- A pressure-worked disc in a battery cell's lid. It carries the cell's current, breaks the circuit when gas builds up, and later lets the gas out.
- Datum: the top face of the plastic ring it rests on, bore 19, outside 25.2.
- Below: an aluminium plate, its top face at -0.7. Its centre tears out on a 3 mm circle and is to be welded to this disc.
- Above: a steel cap with a flat flange 28.9 in diameter and 0.8 thick. Windows reach out to radius 9.9. Over the middle the cap's underside is at 2.5. The disc must hold the cap and connect to it.
- Round the edge: a gasket that seals on a diameter of 30.0 and presses down at height 1.7. The can's crimped edge above it has a 25.6 bore.
- Gas from below: break the circuit at 1.0 to 1.4 MPa, open at 1.8 to 2.4 MPa, no loose pieces.
- 35 A continuous, 90 A for 10 s.
- 5 million a year.

Pure aluminium, 1050-H14, welds to the plate, folds without cracking and tears at a low pressure. The disc is blanked from 0.45 sheet, drawn, scored, and folded at assembly.

Its middle is dished 0.7 down over an 18 mm circle, inside the ring's bore. The 5 mm centre touches the plate for the weld. Gas snaps the dish upward and pulls the plate's centre out. The cap leaves ample height for that. The snap pressure needs a test.

The score lies on a 14 mm circle and leaves 0.12. Shear alone gives 2 x 0.12 x 70 / 7 = 2.4 MPa as the upper bound. It stops after 330 degrees, so the flap hangs on the rest. About 6.5 mm² of metal remains on that circle, or 14 A/mm² at 90 A.

The rim folds up and over the cap's flange to a 23.6 bore. This gives the gasket a smooth 30.0 edge and backs it under the whole crimp.

CAD program (OpenSCAD, mm):

```openscad
// Vent disc.

$fn = 96;

CELL_D = 32.4;  // mates with a holder for cell 32700
CELL_H = 71;
SLEEVE_T = 0.1;
WASHER_T = 0.4;
MOUTH_T = 0.5;
GASKET_WALL = 0.6;
CAP_T = 0.8;
DISC_T = 0.45;
HEM_R = 0.55;
HEM_BORE = 23.6;
DISH_D = 18;
DISH_FLAT_D = 5;
DISH_BEND = 2;
SCORE_D = 14;
SCORE_LEFT = 0.12;
SCORE_ARC = 330;  // tears at about 2 MPa; the unscored arc holds the flap
SPACER_T = 0.7;
CELL_R = CELL_D / 2;
CAN_R = CELL_R - SLEEVE_T;
MOUTH_R = CAN_R - MOUTH_T;
HEADER_R = MOUTH_R - GASKET_WALL;
Z_CRIMP = CELL_H - SLEEVE_T - WASHER_T;
Z_HEM = Z_CRIMP - MOUTH_T - GASKET_WALL;
Z_CAP = Z_HEM - DISC_T - CAP_T;
Z_DISC = Z_CAP - DISC_T;

function heading(a, b) = atan2(b[1] - a[1], b[0] - a[0]);
function left(angle) = [-sin(angle), cos(angle)];

// The arc that rounds corner p between a and b, moved t to the left.
function bend(a, p, b, t) =
    let (
        start = heading(a, p),
        turn = heading(p, b) - start,
        r = sign(turn) * p[2],  // positive where the line turns left
        centre = [p[0], p[1]] + r * left(start)
            - r * tan(turn / 2) * [cos(start), sin(start)],
        steps = max(2, ceil(abs(turn) * $fn / 720))
    )
    [for (i = [0 : steps]) centre + (t - r) * left(start + turn * i / steps)];

// The line through the corners, [x, y] at its ends and [x, y, radius] between them, moved t to the left.
function line(corners, t) =
    let (n = len(corners) - 1)
    [
        corners[0] + t * left(heading(corners[0], corners[1])),
        for (i = [1 : n - 1])
            each bend(corners[i - 1], corners[i], corners[i + 1], t),
        corners[n] + t * left(heading(corners[n - 1], corners[n]))
    ];

// The section of a sheet of thickness t that lies to the left of the line through the corners.
module strip(t, corners) {
    front = line(corners, 0);
    back = line(corners, t);
    polygon(concat(front, [for (i = [len(back) - 1 : -1 : 0]) back[i]]));
}

// The vent disc's underside, from the middle to the foot of its rim.
dish = [
    [0, -SPACER_T],
    [DISH_FLAT_D / 2, -SPACER_T, DISH_BEND],
    [DISH_D / 2, 0, DISH_BEND],
    [HEADER_R, 0, HEM_R]
];

// The section of the burst score in the dish's upper face.
module score() {
    r = SCORE_D / 2;
    root = SCORE_LEFT - SPACER_T * (DISH_D - SCORE_D) / (DISH_D - DISH_FLAT_D);
    polygon([
        [r, root],
        [r + DISC_T / 2, root + DISC_T],
        [r - DISC_T / 2, root + DISC_T]
    ]);
}

module disc() {
    difference() {
        rotate_extrude()
            strip(DISC_T, concat(dish, [
                [HEADER_R, Z_HEM - Z_DISC, HEM_R],
                [HEM_BORE / 2, Z_HEM - Z_DISC]
            ]));
        rotate_extrude(angle = SCORE_ARC)
            score();
    }
}

disc();
```
